This is one half of the fixed case of a 660 V split-core transformer, joined for good to an opposite half at x = 0. Measured from the middle of the terminal face (x along the busbar, y inward, z across), it leaves an 80 x 50 mm opening centred on y = 71 and ends at y = 112. There a yoke pulls off toward +y and must fit one way only; two 5 mm pins at y = 130, z = ±49.8 hold it, with up to 115 N each. An 18 mm wide core rests at y = 15, pushing with 30 N, and its sleeves, 21.6 x 15.6 mm, leave at z = ±38.5. A 27.6 x 33.2 mm cover snaps in at z = 38. A terminal screw with a 7 mm head sits at x = 9.6, z = 48.6; its lug enters sideways at y = 17.2. The terminal block that holds the screw ends at y = 27 and puts a 5 x 2 mm seal tab out through the bay at x = 0, z = 38. M5 clamp screws with ISO 4035 nuts press the bar with 100 N. Flame class V-0; 20,000 a year.

The shell insulates, locates the core and anchors the yoke, so I mould it in V-0 polycarbonate with 2 mm walls, pulled along x. The window is 82 x 52 mm at the seam and widens outward with the draft. A lip with a small ridge fits the other half and melts into it under ultrasound.

Four ribs reach from the floor to behind the core and take its thrust. Each pin passes through a tongue that runs on past y = 112; its eye is 5.35 mm wide and set back 0.15 mm to take up play. A 12 mm key on one tongue blocks a reversed yoke.

The nut lugs are open along the pull, with side webs behind a 2.2 mm wall, because that wall alone would see 54 MPa. Only the terminal face, with the cover's bay and the label recess, and the wire port need slides. The pocket for the cover's barb lies 0.8 mm deep across the bay slide's pull, so the mould forms it from the seam side, where the bay is open. The screwdriver's hole narrows to 6.5 mm, so the screw's head stays inside.

CAD program (build123d, mm):

```python
"""Far body shell."""

from math import copysign, radians, tan
from build123d import *

LENGTH, HEIGHT, THICK, WALL = 145, 114, 32, 2
HALF, TOP, FLOOR = THICK / 2, HEIGHT / 2, THICK / 2 - WALL
WINDOW_L, WINDOW_H = 82, 52  # CT window for a bar 80 x 10
SPLIT, PLAY, FIT = 112, 0.2, 0.15
WINDOW_Y = SPLIT - WINDOW_L
BAR_Y = SPLIT - WINDOW_L / 2
DRAFT, RIB_DRAFT, SHUT_DRAFT = 1, 0.6, 3
CORNER_R, EDGE_R, INSIDE_R = 1.4, 0.7, 0.5
LIP_W, LIP_H, LIP_PLAY = 0.9, 1, 0.1  # stepped ultrasonic seam
RIDGE_W, RIDGE_H, RIDGE_DRAFT, MELT = 0.6, 0.5, 29, 0.15  # energy director on the lip, and the film that it melts to
RIB, RIB_Z, RIB_TIP, RIB_LAP, PROP_L, PROP_PITCH = 1.2, 15, 6, 3, 5, 4.5
SEAT_Z = (6, RIB_Z)
SEAT_TIP = 2.5
LUG_W, LUG_H, LUG_ROOT, LUG_TIP, LUG_WALL, LUG_BACK, LUG_SET, LUG_PITCH = 11, 9, 9.4, 7, 1.2, 2.2, 0.4, 25
LUG_NUT_W, LUG_NUT_T, LUG_SLOT, LUG_AXIS = 8.4, 3.1, 5.4, 4.8  # for a clamp screw M5 and its nut ISO 4035
PANEL_DEEP = 0.25  # sunk fields for the polarity marks
BODY_PANELS = [(10, 19.5, 0, 15), (15, 22.5, 47.5, 11)]
RECESS_W, RECESS_H, RECESS_DEEP = 27, 40, 0.7
CORE_W = 18
CORE_Y0 = 15
LEG_Z = 38.5
CORE_PLAY = 0.4
CORE_SIDE = CORE_W / 2 + CORE_PLAY
TUBE_W = 21.6
TUBE_H = 15.6
FLANGE_T = 1.5
STOP_Y = SPLIT - WALL - 2 * PLAY - FLANGE_T
SLEEVE_TOP = LEG_Z + TUBE_H / 2 + 2 * PLAY
SCREW_Y = 130
SCREW_Z = 49.8
SCREW_HOLE = 5.5
TONGUE_W = 9.8
TONGUE_X = 9
LEAD_IN = 1.5
EYE_D = 5.35
EYE_SET = 0.15
EYE_SINK = 0.7
KEY_L, KEY_W, KEY_X, KEY_Z = 12, 2, 11.5, 51.5
BAY_Z, BAY_H, BAY_DEEP = 38, 34, 4
COVER_H = 4.5
PANEL_L = 18
EAR_W = 8
EAR_T = 2
BARB = 0.8
BARB_H = 1.2
SLIT = 1
BARB_POCKET = BAY_DEEP - BARB_H - 2 * FIT, BAY_DEEP, BAY_Z, PANEL_L - SLIT  # from y, to y, z, width
TAB_W = 5
POLE_X, PORT_Y, PORT_W, PORT_L = 9.6, 17.2, 8.4, 5.6
POLE_Z = 48.6
POLE_D = 4
DRIVER_HOLE = 6.7
PLATE_T = 1.5
BLOCK_WALL = 1.2
BLOCK_BACK = 27
TAB_T = 2
BLOCK_FRONT = BAY_DEEP + WALL + 2 * FIT
BLOCK_TOP = TOP - WALL - 2 * PLAY
TIP_ROOM = POLE_D + PLATE_T + 3 * PLAY
CUT, SIDES = Mode.SUBTRACT, (1, -1)
ON_BASE = (Align.CENTER, Align.CENTER, Align.MIN)


def drafted(plan, depth, angle=DRAFT, mode=Mode.ADD, blend=0):
    """Extrudes a sketch, its sides leaning in by the draft angle and the edges of its end blended."""
    for face in plan.faces():
        with BuildPart() as prism:
            extrude(face, depth)
            if angle:
                draft(prism.faces() - prism.faces().filter_by(Plane(face)), Plane(face), copysign(1, depth) * angle)
            if blend:
                fillet(prism.faces().sort_by(Axis(face.center(), face.normal_at()))[-1].edges(), blend)
        add(prism.part, mode=mode)


def pad(y0, y1, z, width, x0, x1, mode=Mode.ADD, angle=DRAFT, r=0):
    """A rectangle from y0 to y1 about height z, drawn from x0 to x1 and narrowing on the way."""
    with BuildSketch(Plane.YZ.offset(x0)) as plan:
        with Locations(((y0 + y1) / 2, z)):
            Rectangle(y1 - y0, width)
        if r:
            fillet(plan.vertices(), r)
    drafted(plan.sketch, x1 - x0, angle, mode)


def rib(y0, y1, z, width=RIB, tip=RIB_TIP):
    """A rib that stands on a shell's floor."""
    pad(y0, y1, z, width, FLOOR, tip, angle=RIB_DRAFT)


def clamp_lug():
    """Nut pocket between two slotted walls; it stands on z = 0, with the window toward -y."""
    with BuildPart() as lug:
        with BuildSketch():
            Rectangle(LUG_W, LUG_ROOT, align=(Align.CENTER, Align.MIN))
        extrude(amount=LUG_H, taper=RIB_DRAFT)
        with BuildSketch(Plane.YZ):
            Polygon((LUG_ROOT, 0), (LUG_ROOT, LUG_H), (LUG_TIP, LUG_H), align=None)
        extrude(amount=LUG_W, both=True, mode=CUT)
        with BuildSketch(Plane.XY.offset(LUG_H), mode=Mode.PRIVATE) as pockets:
            with Locations((0, LUG_WALL), (0, LUG_WALL + LUG_NUT_T + LUG_BACK)):
                Rectangle(LUG_NUT_W, LUG_NUT_T, align=(Align.CENTER, Align.MIN))
        drafted(pockets.sketch, -LUG_H, RIB_DRAFT, CUT)
        with BuildSketch(Plane.XZ):
            with Locations((0, LUG_AXIS)):
                Circle(LUG_SLOT / 2)
                Trapezoid(LUG_SLOT + 2 * LUG_H * tan(radians(DRAFT)), LUG_H, 90 + DRAFT, align=(Align.CENTER, Align.MIN))
        extrude(amount=-LUG_ROOT, mode=CUT)
    return Pos(0, LUG_SET) * lug.part


def body_inside(inset):
    """The U of the body at the seam, set in from its outline."""
    with BuildSketch(Plane.YZ) as plan:
        with Locations((SPLIT / 2, 0)):
            Rectangle(SPLIT - 2 * inset, HEIGHT - 2 * inset)
        with Locations((SPLIT, 0)):
            Rectangle(2 * (WINDOW_L + inset), WINDOW_H + 2 * inset, mode=CUT)
        with Locations((0, BAY_Z)):
            Rectangle(2 * (BAY_DEEP + inset), BAY_H + 2 * inset + PLAY * 2, mode=CUT)
        Rectangle(2 * (RECESS_DEEP + inset), RECESS_H + 2 * inset, mode=CUT)
    return plan.sketch


def hollow(inside, far):
    """Hollows a shell. The far one gets the seam's lip and energy director, the near one the rebate that this melts against."""
    # The director is drawn as moulded, 0.35 into the rebate's floor; its melt fills the gap over the lip
    if far:
        extrude(inside(WALL - LIP_W) - inside(WALL), LIP_H, dir=(-1, 0, 0))
        ridge = inside(WALL - (LIP_W + RIDGE_W) / 2) - inside(WALL - (LIP_W - RIDGE_W) / 2)
        drafted(Pos(X=-LIP_H) * ridge, -RIDGE_H, RIDGE_DRAFT)
    else:
        extrude(inside(WALL - LIP_W - LIP_PLAY), LIP_H + MELT, mode=CUT)
    drafted(inside(WALL), FLOOR, mode=CUT, blend=INSIDE_R)


def opening(y0, y1, z, width, x1, angle=DRAFT):
    """Cuts a shell from the seam up to x1, and the lip below."""
    pad(y0, y1, z, width, 0, x1, CUT, angle)
    pad(y0, y1, z, width, 0, -WALL, CUT, 0)


def terminal_ways(mode):
    """The wire port through the top wall, and the screwdriver's hole through the bay's floor."""
    with BuildSketch(Plane.XY.offset(BLOCK_TOP - INSIDE_R), mode=Mode.PRIVATE) as port:
        with Locations((POLE_X, PORT_Y)):
            RectangleRounded(PORT_W, PORT_L, INSIDE_R)
    drafted(port.sketch, 2 * WALL, -DRAFT, mode)
    with BuildSketch(Plane.XZ, mode=Mode.PRIVATE) as hole:
        with Locations((POLE_X, POLE_Z)):
            Circle(DRIVER_HOLE / 2)
    extrude(hole.sketch, -BLOCK_FRONT, taper=DRAFT, mode=mode)


def upper_tongue():
    """Its tip and its eye have lead-ins. The eye is set back by its play, so that the core springs lose no preload."""
    outer = SCREW_Z + TONGUE_W / 2
    with BuildPart() as tongue:
        with BuildSketch(Plane.YZ, mode=Mode.PRIVATE) as plan:
            with Locations((SCREW_Y + LEAD_IN / 2, SCREW_Z)):
                SlotCenterToCenter(LEAD_IN, TONGUE_W)
            with Locations((SCREW_Y, outer)):
                Rectangle(SCREW_Y - SPLIT + EDGE_R, outer - SLEEVE_TOP, align=Align.MAX)
        drafted(plan.sketch, TONGUE_X, SHUT_DRAFT)
        with BuildSketch():
            with Locations((TONGUE_X, SCREW_Y + TONGUE_W / 2 + LEAD_IN)):
                RegularPolygon(LEAD_IN + TONGUE_X * tan(radians(SHUT_DRAFT)), 4)
        extrude(amount=TOP, mode=CUT)
        with Locations(Plane.YZ), Locations((SCREW_Y - EYE_SET, SCREW_Z)):
            Cone(EYE_D / 2, SCREW_HOLE / 2, TONGUE_X, align=ON_BASE, mode=CUT)
        chamfer(tongue.faces().sort_by(Axis.X)[-1].inner_wires()[0].edges(), EYE_SINK)
        pad(SPLIT, SCREW_Y - TONGUE_W / 2, (outer + SLEEVE_TOP) / 2, outer - SLEEVE_TOP - 2 * WALL, 0, TONGUE_X - WALL, CUT, r=1)
    return tongue.part


far = True

lug, tongue = clamp_lug(), upper_tongue()
with BuildPart() as shell:
    pad(0, SPLIT, 0, HEIGHT, 0, HALF, r=CORNER_R)
    fillet(shell.faces().sort_by(Axis.X)[-1].edges(), EDGE_R)
    pad(WINDOW_Y, LENGTH, 0, WINDOW_H, 0, HALF, CUT, -DRAFT, r=EDGE_R)
    hollow(body_inside, far)
    for side in SIDES:
        # Tongue with an eye for the thumb screw, and the passage for the bobbin's sleeve
        add(tongue if side > 0 else tongue.mirror(Plane.XY))
        opening(SPLIT - 2 * WALL, SPLIT + 1, side * LEG_Z, TUBE_H + 2 * PLAY, TUBE_W / 2 + PLAY, RIB_DRAFT)
        # Ribs take the core's thrust, centre it and stop the bobbin
        for z in SEAT_Z:
            rib(WALL, CORE_Y0, side * z, tip=SEAT_TIP)
        rib(WALL, CORE_Y0 + RIB_LAP, side * RIB_Z, tip=CORE_SIDE)
        rib(STOP_Y - PLAY - RIB, STOP_Y - PLAY, side * (TOP - WALL + SLEEVE_TOP) / 2, TOP - WALL - SLEEVE_TOP)
    if far:  # a key lets the yoke go on one way only, so that the pole faces stay paired
        pad(SPLIT - EDGE_R, SPLIT + KEY_L, KEY_Z, KEY_W, TONGUE_X, KEY_X, angle=SHUT_DRAFT, r=EDGE_R)
    # Label recess, terminal bay, and the notch for the cover's catch
    for deep, z, width, height in ((RECESS_DEEP, 0, RECESS_W, RECESS_H), (BAY_DEEP, BAY_Z, 2 * FLOOR, BAY_H)):
        with BuildSketch(Plane.XZ.offset(-deep), mode=Mode.PRIVATE) as floor:
            with Locations((0, z)):
                Rectangle(width, height)
        drafted(floor.sketch, deep + 1, -DRAFT, CUT)
    pad(-1, BAY_DEEP - COVER_H + EAR_T + 2 * FIT, BAY_Z, EAR_W + 4 * PLAY, HALF, FLOOR, CUT)
    # Pocket for the barb and slot for the seal tab
    pad(*BARB_POCKET, FLOOR, FLOOR + BARB, CUT, 0)
    opening(BAY_DEEP - 1, BLOCK_FRONT, BAY_Z, TAB_W + 2 * PLAY, TAB_T / 2 + PLAY)
    terminal_ways(CUT)
    # Ribs carry the terminal block and take the screwdriver's push
    rib(BLOCK_BACK - PROP_L, BLOCK_BACK, POLE_Z - TIP_ROOM / 2 - BLOCK_WALL - RIB / 2, tip=CORE_SIDE)
    for side in SIDES:
        rib(BLOCK_BACK, BLOCK_BACK + PROP_L, POLE_Z + side * PROP_PITCH / 2)
    for panel in BODY_PANELS:
        pad(*panel, HALF, HALF - PANEL_DEEP, CUT, r=EDGE_R)
    with Locations(Plane.YZ.offset(HALF)):
        with Locations(Location((BAR_Y, WINDOW_H / 2), 0), Location((WINDOW_Y, 0), 90),
                       *[Location((BAR_Y + side * LUG_PITCH / 2, -WINDOW_H / 2), 180) for side in SIDES]):
            add(lug)

result = shell.part
```
